A boxed loudspeaker, 30 x 20 mm with 2 mm corners, plays through holes in the rear wall of a small voice device, and its sound must not leak back inside toward the microphone. Its diaphragm opening is 24 x 14 mm with round ends, centred in the face, and 1 mm is left between that face and the cloth on the wall. The seal lies in a pocket of 31.1 x 21.1 mm and may push on the speaker with at most 10 N, since a thin plastic tray holds it from behind. The yearly need is 30,000 pieces, for use in dry rooms.

With a gap of only 1 mm, tolerances on wall, tray and speaker matter, so the seal has to be thick compared with its squeeze and still soft. A ring of soft polyurethane foam, 1.5 mm thick, is pressed to 1 mm. At that squeeze it pushes back with about 30 kPa. On the speaker's face it covers 30 x 20 - 24.8 x 14.8 = 233 mm², which makes 7 N and stays under the limit.

The ring is 30.8 x 20.8 mm outside, so the pocket centres it with 0.15 mm a side and it still covers the speaker's edge. Its web is 3 mm wide; the window of 24.8 x 14.8 mm leaves the diaphragm's opening free by 0.4 mm a side.

A flat ring of one thickness needs no mould. It is die-cut from sheet on its liner and placed by hand.

The model, in OpenSCAD:

```openscad
// Speaker gasket.

$fn = 96;

SPEAKER_W = 30;
SPEAKER_H = 20;
SPEAKER_R = 2;
GASKET_T = 1.5;
GASKET_WEB = 3;
GASKET_OVER = 0.4;
width = SPEAKER_W + 2 * GASKET_OVER;
height = SPEAKER_H + 2 * GASKET_OVER;
radius = SPEAKER_R + GASKET_OVER;
thickness = GASKET_T;
web = GASKET_WEB;

module rounded_rectangle(w, h, r) {
    offset(r = r)
        square([w - 2 * r, h - 2 * r], center = true);
}

linear_extrude(height = thickness)
    difference() {
        rounded_rectangle(width, height, radius);
        rounded_rectangle(width - 2 * web, height - 2 * web, radius);
    }
```
